A crank pushes and pulls a rod that moves a robot's elbow. This pin joins the two.

Take the middle of the rod's bearing as zero, positive toward the crank:
- The bearing is a spherical roller type, 25 mm bore and 23 mm wide. Its inner ring must be held both ways.
- The rod's eye is 68 mm across and its face lies at +14.5 mm. Up to there the opening round the pin is 46 mm.
- On the other side a cap closes the eye; its inner face is at −16.5 mm.
- The crank's flat face is at +22 mm. Its end is round, about 70 mm across, with a 25 mm bore in the middle. The crank is 18 mm thick there and may be drilled.
- The rod force reaches 11 kN and reverses.
- The rod swings on the bearing and must not touch the pin.

Quantity: 1,200 a year.

The force acts 22 mm from the crank's face, so the joint must hold 11 kN × 22 mm = 242 Nm of tilting. A 25 mm spigot alone would rock in its bore. The pin therefore has a 58 mm flange with six M6 threads on a 44 mm circle, screwed from the crank's far side. The most loaded screw sees roughly 4 × 242 / (6 × 0.044) = 3.7 kN. A 12 mm long pilot centres the pin.

The flange starts at 15.5 mm, 1 mm clear of the eye. A 31 mm shoulder reaches through the eye's opening to the bearing, and a circlip groove holds the inner ring at the other end.

Bending is worst where the 25 mm seat meets the shoulder: 11 kN × 11.5 mm gives about 82 MPa. 42CrMo4 bears that with reversals. The pin is turned in one piece, and bearing seat and pilot are ground.

The model, in FreeCAD:

```python
"""Crank pin."""

import math
import FreeCAD as App
import Part
from FreeCAD import Vector


def polar(radius, angle, centre=(0, 0)):
    return (centre[0] + radius * math.cos(math.radians(angle)), centre[1] + radius * math.sin(math.radians(angle)))


def circle_of(radius, count, start=0, centre=(0, 0)):
    return [polar(radius, start + 360 * k / count, centre) for k in range(count)]


SEAT = 0.01
CRANK_Y = 44
ROD_Y = 22
ROD_BORE, ROD_WIDTH = 25, 23  # bearing 22205
PIN_FACE = CRANK_Y - ROD_Y
ROD_HALF = ROD_WIDTH / 2
CRANK_PIN_SCREWS = circle_of(22, 6)
PIN_CLIP_BORE = 23.9
CRANK_PIN = [(24.9, -ROD_HALF - 1.3), (PIN_CLIP_BORE, -ROD_HALF), (ROD_BORE + SEAT, ROD_HALF), (31, 15.5), (58, PIN_FACE), (25 - SEAT, 34)]  # steps of (diameter, z of its end)
TAP_D, TAP_DEPTH = 6, 6.5  # right through the flange


def spun(points):
    """A body of revolution about z, from points (radius, z)."""
    line = [Vector(r, 0, z) for r, z in points]
    return Part.Face(Part.makePolygon(line + line[:1])).revolve(Vector(0, 0, 0), Vector(0, 0, 1), 360)


def stepped(start, steps, edge):
    """The line (radius, z) of turned steps, with a chamfer on each outer corner."""
    diameters = [0] + [d for d, end in steps] + [0]
    line, z = [(0, start)], start
    for before, (d, end), after in zip(diameters, steps, diameters[2:]):
        r = d / 2
        line += [(r - edge, z), (r, z + edge)] if before < d else [(r, z)]
        line += [(r, end - edge), (r - edge, end)] if after < d else [(r, end)]
        z = end
    return line + [(0, z)]


pin = spun(stepped(-15.5, CRANK_PIN, edge=0.2))
taps = [Part.makeCylinder(TAP_D / 2, TAP_DEPTH + 2, Vector(x, y, PIN_FACE - TAP_DEPTH - 1)) for x, y in CRANK_PIN_SCREWS]

result = pin.cut(taps)
Part.show(result)
```
